This is the floor that carries the electronics in a small aircraft's pod, below the wing.

Datum: the front frame's rear face for lengths, the pod's centre line for widths.

- The front and rear frames are 4 mm thick and 187 mm apart. Each has two slots, 14.2 wide and 3.2 high, centred 28 mm each side.
- The pod's inner half-width at this level is 49 mm in front, 48 at mid-length and 44 at the rear.
- A 3 mm keel below sends up a tab 20 mm long, centred at 157 mm.
- Power board: 76 × 74 mm, on four M3 standoffs at 88 ± 32 mm, 33 mm each side. It needs air from below.
- Autopilot: centred at 25 mm, on four 10 mm square dampers, 13 mm fore and aft and 16 mm each side.
- Motor controller: 32 × 52 mm, centred at 156 mm, taped down.
- Loads: 4 g in flight and landing. Weight matters.

A flat plate with many cut-outs is laser work, and the 3.2 mm slots suit 3 mm plywood. The sides follow the pod's wall, so the plate is glued along both edges and also braces the shell.

Two tabs at each end, 14 mm wide and 4 mm long, fill the frames' slots and square the plate before any glue goes on. A slot of 3.2 × 20.2 mm takes the keel's tab.

The rest is removing wood where nothing stands:

- 52 × 72 mm under the power board, which also lets air reach its underside. From the window to the standoffs' holes 5.5 mm remains.
- 20 × 30 mm between the autopilot's dampers, 1 mm clear of them.
- Two slots of 14 × 44 mm beside the motor controller, which keeps its footprint for the tape, but for the keel's slot.

The windows have 6 mm corner radii so that cracks don't start there. The four standoff holes are 3.4 mm.

The part in build123d (millimetres):

```python
"""Avionics tray. x runs to port, y aft and z up; the front frame's rear face is y = 65, and z = 0 is the middle of the plate's thickness."""

import functools
import math
from build123d import *

GLUE = 0.1  # bond line
CLEAR = {2: 2.4, 2.2: 2.4, 2.9: 3.2, 3: 3.4, 5: 5.5}  # clearance holes by screw
POD_ROWS = [
    (-296, 52, 29, 133, 81, 2, 2),
    (-260, 53, 28, 134, 81, 2, 2),
    (-225, 55, 13, 136, 84, 2.3, 2.2),
    (-170, 58, 4, 138, 92, 3, 2.3),
    (-90, 61, 1, 140, 102, 3.4, 2.3),
    (0, 64, 2, 143, 112, 3.9, 2.3),
    (120, 65, 4, 143, 115, 3.9, 2.3),
    (240, 60, 6, 142, 112, 3.8, 2.3),
    (330, 52, 7, 139, 108, 3.4, 2.3),
    (400, 44, 8, 134, 106, 3, 2.3),
    (440, 39, 19, 133, 108, 2.4, 2.2),
    (470, 35, 45, 153, 120, 2.1, 2),
    (495, 33, 73, 175, 140, 2, 2),
    (520, 33, 104, 182, 150, 2, 2),
    (545, 32, 119, 183, 152, 2, 2),
    (570, 29, 124, 182, 153, 2, 2),
]
POD_WALL = 1
POD_GLUE = 0.15
POD_DRAFT = 3
POD_INSIDE = -POD_WALL - POD_GLUE
FRONT_FRAME_Y = 61
REAR_FRAME_Y = 252
FRAME = 4
KEEL_WEB = 3
TAB_PLAY = 0.2
TRAY_Z = 36
TRAY = 3
AUTOPILOT_Y = 90
ESC_Y = 221
BOARD_Y = 153
BOARD_HOLES = (33, 32)
CUT = Mode.SUBTRACT


def sin(degrees):
    return math.sin(math.radians(degrees))


def cos(degrees):
    return math.cos(math.radians(degrees))


def tan(degrees):
    return math.tan(math.radians(degrees))


def steps(first, last, count):
    return [first + (last - first) * k / count for k in range(count + 1)]


def corners(x, y):
    return [(x, y), (-x, y), (-x, -y), (x, -y)]


def between(first, second):
    """The face between two open curves."""
    return Face(Wire([first, Edge.make_line(first @ 1, second @ 1), second, Edge.make_line(second @ 0, first @ 0)]))


@functools.cache
def pod_row(y):
    """The row at any station, on curves that pass through the given rows and never overshoot them."""
    rates = [[(v - u) / (b[0] - a[0]) for u, v in zip(a, b)] for a, b in zip(POD_ROWS, POD_ROWS[1:])]
    slopes = [rates[0], *([2 * p * q / (p + q) if p * q > 0 else 0 for p, q in zip(a, b)] for a, b in zip(rates, rates[1:])), rates[-1]]
    k = min(max(sum(row[0] <= y for row in POD_ROWS) - 1, 0), len(rates) - 1)
    h = POD_ROWS[k + 1][0] - POD_ROWS[k][0]
    t = (y - POD_ROWS[k][0]) / h
    return [(1 + 2 * t) * (1 - t) ** 2 * a + t * (1 - t) ** 2 * h * p + t * t * (3 - 2 * t) * b + t * t * (t - 1) * h * q
            for a, b, p, q in zip(POD_ROWS[k], POD_ROWS[k + 1], slopes[k], slopes[k + 1])]


def pod_point(y, angle, offset=0):
    """A point of the pod at an angle round it (-90 the keel, 0 the port side, 90 the spine), or so far outside it."""
    if offset:
        normal = (pod_point(y + 1, angle) - pod_point(y - 1, angle)).cross(pod_point(y, angle + 0.1) - pod_point(y, angle - 0.1)).normalized()
        return pod_point(y, angle) + Vector(normal.X, 0, normal.Z) * offset / (1 - normal.Y**2)
    _, half, keel, spine, widest, above, below = pod_row(y)
    height, power = (spine - widest, above) if sin(angle) > 0 else (widest - keel, below)
    radius = (abs(cos(angle) / half) ** power + abs(sin(angle) / height) ** power) ** (-1 / power)
    lean = tan(POD_DRAFT) * min(power - 2, 1) * abs(radius * cos(angle)) / height
    return Vector(radius * cos(angle), y, widest + radius * sin(angle) * (1 - lean))


def pod_half_width(y, z, offset=POD_INSIDE):
    low, high = -90, 90
    for _ in range(20):
        low, high = ((low + high) / 2, high) if pod_point(y, (low + high) / 2, offset).Z < z else (low, (low + high) / 2)
    return pod_point(y, low, offset).X


def mortise(at, width, height):
    """Cuts the slot for a tab."""
    with Locations(at):
        Rectangle(width + TAB_PLAY, height + TAB_PLAY, mode=CUT)


TRAY_TABS = {"battery": [(0, 20)], "avionics": [(28, 14), (-28, 14)]}  # middle and width
KEEL_TAB = 20
KEEL_TAB_Y = (-15, 222)


def side_line(y, z, less=0):
    """Points along the pod's inner wall, for a flat piece that lies between two heights."""
    return [(min(pod_half_width(station, height) for height in z) - less, station) for station in steps(*y, round((y[1] - y[0]) / 8))]


def deck(y, z):
    """The sketch of a flat piece from wall to wall."""
    side = side_line(y, (z, z + TRAY))
    return between(Edge.make_spline(side), Edge.make_spline([(-x, station) for x, station in side]))


REAR_BAY = (FRONT_FRAME_Y + FRAME + GLUE, REAR_FRAME_Y - GLUE)
BOARD_SCREWS = [(x, BOARD_Y + y) for x, y in corners(*BOARD_HOLES)]


def tray_tabs(name, ends):
    """The tabs with which a tray enters the frames at its ends."""
    for x, width in TRAY_TABS[name]:
        with Locations(*[(x, y) for y in ends]):
            Rectangle(width, 2 * FRAME)


with BuildPart() as part:
    with BuildSketch():
        add(deck(REAR_BAY, TRAY_Z))
        tray_tabs("avionics", REAR_BAY)
        mortise((0, KEEL_TAB_Y[1]), KEEL_WEB, KEEL_TAB)
        with Locations(*BOARD_SCREWS):
            Circle(CLEAR[3] / 2, mode=CUT)
        for x, y, width, length in ((0, BOARD_Y, 52, 72), (0, AUTOPILOT_Y, 20, 30), (26, ESC_Y, 14, 44), (-26, ESC_Y, 14, 44)):
            with Locations((x, y)):
                RectangleRounded(width, length, 6, mode=CUT)
    extrude(amount=TRAY / 2, both=True)

result = part.part
```
